The front of a walking robot's pelvis needs an apron that hides and shields the waist drive yet never stops a leg. From the midpoint between the hip joints (y to the rear, z up), the pelvis's front face lies at y = -29.6 with M3 threads at x ±75, z 51, and the waist drive juts forward to y = -78 within x ±24.5 and z 12 to 54. Each thigh is 60 mm wide, centred at x = ±58, with its front 41.5 mm ahead of the hip axis; it swings up by as much as 110 degrees, touches the apron from about 30, and does so at every high step and kick, so the apron must give way and return, in three robots a year.

A hard apron would have to end above the thighs or break. This one is soft foam rubber, 3 mm thick, which bends and springs back. It is curved in two directions, so it is pressed hot between two mould halves; for three a year these can be routed from tooling board.

Two slits, 3.2 mm wide, run from the lower edge up to z = 45 at x = ±27, in line with the thighs' inner faces at 28. They part the apron into three flaps. A rising thigh turns up its own flap, and the middle one stays over the waist. At 90 degrees the thigh's upper face stands at z = 41.5. Slits that ended at z = -13, 55 mm lower, would free the flaps only to about 50 degrees; beyond that the thigh would drag the middle up too and pull at the slits' ends, where the foam can tear. Ending at z = 45, they free each flap to about 90 degrees. From there to 110 the thigh still lifts the last 13 mm of foam, and the middle with it; whether the slits' ends bear that is to be tried on the first apron.

In the middle the skin bulges to 92 mm ahead of the hips, which leaves about 10 mm to the drive at that height; toward the drive's upper edge the gap narrows to a few millimetres. At the top corners it runs back to the pelvis, where two 5 mm holes take spacers, so that the screws cannot crush the foam.

The model, in FreeCAD:

```python
"""Hip cover."""

import FreeCAD as App
import Part
from FreeCAD import Vector

SPACER_D = 5
COVER_SCREW = (75, 51)
HIP_COVER_X = (0, 27, 48, 66, 82, 104)
HIP_COVER_ROWS = [(-54, (-66, -74, -83, -87, -86, -78)), (-35, (-76, -80, -86, -89, -87, -80)), (-15, (-86, -87, -89, -89, -86, -79)),  # z, and y at each x
                  (8, (-92, -92, -89, -83, -78, -71)), (28, (-92, -90, -78, -62, -57, -55)), (44, (-88, -85, -60, -37, -35, -35)),
                  (53, (-86, -83, -56, -34, -33, -33)), (64, (-85, -82, -56, -34, -33, -33))]


class HIP_COVER:
    half = 97
    foot = -50
    top = 58
    top_half = 72
    slit = 27
    slit_w = 3.2
    slit_top = 43.4  # the slits end just above a thigh raised by 90 degrees
    flap = -42
    wall = 3


FAR = 200


def front(u, v):
    """The point at x = u and z = v on the plane that the outline is drawn on."""
    return Vector(u, -10, v)


def both(points):
    """The points and their mirror images."""
    return [(s * u, v) for u, v in points for s in (-1, 1)]


def symmetric(points):
    """An outline from its right half."""
    return [*points, *[(-u, v) for u, v in reversed(points) if u]]


def hip_sections():
    sections = []
    for z, ys in HIP_COVER_ROWS:
        curve = Part.BSplineCurve()
        curve.interpolate([Vector(x, y, z) for x, y in symmetric(list(zip(HIP_COVER_X, ys))[::-1])])
        sections.append(curve.toShape())
    return sections


def hip_skin():
    """The hip cover's outside: it bulges round the waist, and its top corners lie on the pelvis."""
    return Part.makeLoft([Part.Wire([section]) for section in hip_sections()], False, False, False, 8).Faces[0]


def hip_outline():
    """The hip cover's outline, extruded towards -y."""
    c = HIP_COVER
    inner, outer = c.slit - c.slit_w / 2, c.slit + c.slit_w / 2
    side = Part.BSplineCurve()
    side.interpolate(Points=[front(c.half, -5), front(c.half - 4, 24), front(c.half - 14, 50), front(c.top_half, c.top)],
                     InitialTangent=Vector(0, 0, 1), FinalTangent=Vector(-1, 0, 0))
    right = [
        Part.makeLine(front(inner, c.flap), front(inner, c.slit_top)),
        Part.Arc(front(inner, c.slit_top), front(c.slit, c.slit_top + c.slit_w / 2), front(outer, c.slit_top)).toShape(),
        Part.makeLine(front(outer, c.slit_top), front(outer, c.foot)),
        Part.makeLine(front(outer, c.foot), front(c.half, c.foot)),
        Part.makeLine(front(c.half, c.foot), front(c.half, -5)),
        side.toShape(),
    ]
    left = [e.mirror(Vector(0, 0, 0), Vector(1, 0, 0)) for e in reversed(right)]
    top = Part.makeLine(front(c.top_half, c.top), front(-c.top_half, c.top))
    flap = Part.makeLine(front(-inner, c.flap), front(inner, c.flap))
    outline = Part.Face(Part.Wire([*right, top, *left, flap])).extrude(Vector(0, -FAR, 0))

    corners = [e for e in outline.Edges if e.BoundBox.YLength > FAR - 1 and e.CenterOfMass.z < c.flap + 1]
    outline = outline.makeFillet(2, corners)
    holes = [Part.makeCylinder(SPACER_D / 2, FAR, front(u, v), Vector(0, -1, 0)) for u, v in both([COVER_SCREW])]
    return outline.cut(holes)


outline, skin = hip_outline(), hip_skin()
cover = skin.makeOffsetShape(HIP_COVER.wall, 1e-5, fill=True)
cover = cover.common(outline)

result = cover
Part.show(result)
```
